Folding propeller, one pin per blade, 8,000 pins a year. The blade swings on it by hand for transport and is flung straight by rotation in flight.

Heights are from the hub's underside. The hub is 6 mm thick with a 9.00 mm hole; a spring's recess takes the top 0.5 mm of it. The blade's eye is 10 mm tall, centred at 12.5 mm, with a 9.2 mm bore. A top plate lies from 18.5 to 22.5 mm, also with a 9.00 mm hole, and has to be held down at the pin without squeezing the blade. Under the hub there are 4 mm to the motor.

At 3,860 rpm the blade pulls sideways with an estimated 3.3 kN. Pesticide spray and rain reach the pin. It must not turn or work loose in the hub, and the depot should be able to take the plate off to change a blade.

Held at both ends, the pin is a short beam. Over 17.5 mm between mid-hub and mid-plate, with the load spread on 10 mm, it sees 3,300 / 4 x (17.5 - 5) = 10.3 N m. At 9 mm diameter, less the tapped hole, that is about 160 MPa, which stainless 303 carries. It turns cleanly and, passivated, stands the wet far better than plain steel.

The lowest 5.4 mm is 9.03 mm in diameter, a press fit in the hub that ends just below the spring's recess. Above it the pin is 8.96 mm, free in blade and plate. An 11 mm head, 2 mm thick, stops it under the hub and stays 2 mm clear of the motor.

The top stands 0.1 mm above the plate and has an M5 thread, 10 mm deep. A screw and washer there land on the pin, so they keep the plate from lifting but can't squeeze the blade. Everything is turned from bar.

CAD program (build123d, mm):

```python
"""Pivot pin. Pressed into the hub from below and fitted in the hub plate, it carries the blade's pull in double shear; its screw only holds the plate down."""

import math
from build123d import *

PITCH = {3: 0.5, 4: 0.7, 5: 0.8, 6: 1, 10: 1.5}
HUB_T = 6
HUB_PLATE_T = 4
ROOT_T = 10
WASHER_T = 1
PIVOT_D, PIVOT_PRESS, PIVOT_PLAY, PIVOT_THREAD, PIVOT_PROUD = 9, 0.03, 0.04, 10, 0.1
SHIM_T = 0.3
SHIM_GAP = 0.2
BLADE_SEAT = HUB_T + SHIM_GAP + SHIM_T
HUB_H = BLADE_SEAT + ROOT_T + 2 * WASHER_T


def rise(angle):
    return math.tan(math.radians(angle))


def rod(start, end, d, draft=0):
    """A round bar, d across at its start, that narrows by the draft."""
    way = Vector(end) - Vector(start)
    plane = Plane(start, z_dir=way)
    return Solid.make_cone(d / 2, d / 2 - way.length * rise(draft), way.length, plane) if draft else Solid.make_cylinder(d / 2, way.length, plane)


def turned(profile, axis=Axis.Z):
    """A profile of (radius, place along the axis), revolved about Z or X."""
    with BuildPart() as part:
        with BuildSketch(Plane.XZ):
            Polygon(*(profile if axis == Axis.Z else [(along, r) for r, along in profile]), align=None)
        revolve(axis=axis)
    return part.part


def tapped(start, end, size, pitch=None):
    """A blind tapped hole from start to end, with the drill's run-on and point."""
    way, core = (Vector(end) - Vector(start)).normalized(), size - (pitch or PITCH[size])
    deep = Vector(end) + way * 3 * (pitch or PITCH[size])
    return [rod(start, end, size), rod(start, deep, core), Solid.make_cone(core / 2, 0, core / 2 / rise(59), Plane(deep, z_dir=way))]


PIVOT_L, PIVOT_SEAT, PIVOT_R = HUB_H + HUB_PLATE_T + PIVOT_PROUD, (PIVOT_D + PIVOT_PRESS) / 2, (PIVOT_D - PIVOT_PLAY) / 2
PIVOT_PROFILE = [(0, PIVOT_L), (PIVOT_R - 0.4, PIVOT_L), (PIVOT_R, PIVOT_L - 0.4), (PIVOT_R, HUB_T), (PIVOT_SEAT, HUB_T - 0.6), (PIVOT_SEAT, 0), (5.5, 0), (5.5, -1.5), (5, -2), (0, -2)]

with BuildPart() as pin:
    add(turned(PIVOT_PROFILE))
    add(tapped((0, 0, PIVOT_L), (0, 0, PIVOT_L - PIVOT_THREAD), 5), mode=Mode.SUBTRACT)

result = pin.part
```
